Design the door of a control box that hangs under a rail cart, in dust and occasional drips.

Measured from the middle of the box's front, which is 680 × 240:
- A gasket needs the door's inner face 6 mm in front of the box.
- The hinge axis is upright, 347.5 to one side. The door must lift off its pins by 23 mm.
- A lock sits 290 to the other side at mid-height. Its M22 barrel has flats 20 apart and must not turn.
- Three 22 mm panel units sit 60 above the middle: at 0, 60 and 150 toward the hinges.
- The door swings 170°.

Sixty doors a year. It must stay flat between lock and hinges.

Between lock and hinges the gasket pushes on a long, thin sheet, so I fold a 22 mm rim along the top and bottom. The rims stiffen the length, and reach 14 mm back over the box to shed drips. The ends stay flat, which leaves the hinge side free to swing.

The height follows from the hinges. The top rim clears the box by 2 mm. The bottom rim hangs 25 below it, so that the door can rise 23 and still clear. With 2 mm sheet that makes 271. The length is 689.5, from the box's far edge to just past the hinge axis.

It is laser-cut from DC01 with its holes: three of 22.5, and one of 22.5 with flats 20.2 apart, which holds the lock's barrel.

CAD program (CadQuery, mm):

```python
"""Box door."""

import cadquery as cq

BOX_L = 680
BOX_H = 240
BOX_T = 2
DOOR_RIM = 22
DOOR_PLAY = 2
HINGE_PIN_L = 22
HINGE_NOSE = 7.5  # each half stands on its nose, so that the other runs clear
HINGE_X = BOX_L / 2 + HINGE_NOSE
DOOR_LIFT = HINGE_PIN_L + 1  # the door's lower rim leaves room to hang it on its pins
DOOR_L, DOOR_H = BOX_L / 2 + HINGE_X + 2, BOX_H + 2 * (DOOR_PLAY + BOX_T) + DOOR_LIFT
DOOR_X = (DOOR_L - BOX_L) / 2
LATCH_X, LATCH_HOLE, LATCH_FLATS = -290, 22.5, 20.2  # the usual cut-out of a cabinet's quarter-turn lock
BUTTON_Y, BUTTON_XS, BUTTON_HOLE = 60, (150, 60, 0), 22.5  # stop, pendant or radio, lamp


def folded_u(width, height, t, length):
    """Sheet folded to a U at a radius of one thickness."""
    outside = (
        cq.Workplane("XY")
        .box(length, width, height, centered=(True, True, False))
        .edges("|X and <Z")
        .fillet(2 * t)
    )
    inside = (
        cq.Workplane("XY", origin=(0, 0, t))
        .box(length, width - 2 * t, height - t, centered=(True, True, False))
        .edges("|X and <Z")
        .fillet(t)
    )
    return outside.cut(inside)


def door_holes():
    """The door is built face down, so its y runs against the box's; x starts at the box's middle, y at the door's own mid-height."""
    latch = cq.Workplane("XY", origin=(LATCH_X, -DOOR_LIFT / 2, 0))
    latch_hole = (
        latch.circle(LATCH_HOLE / 2)
        .extrude(BOX_T)
        .intersect(latch.rect(LATCH_FLATS, LATCH_HOLE).extrude(BOX_T))
    )
    button_holes = (
        cq.Workplane("XY")
        .pushPoints([(x, -BUTTON_Y - DOOR_LIFT / 2) for x in BUTTON_XS])
        .circle(BUTTON_HOLE / 2)
        .extrude(BOX_T)
    )
    return latch_hole.union(button_holes)


door = folded_u(DOOR_H, DOOR_RIM, BOX_T, DOOR_L).translate((DOOR_X, 0, 0))
door = door.cut(door_holes())

result = door
```
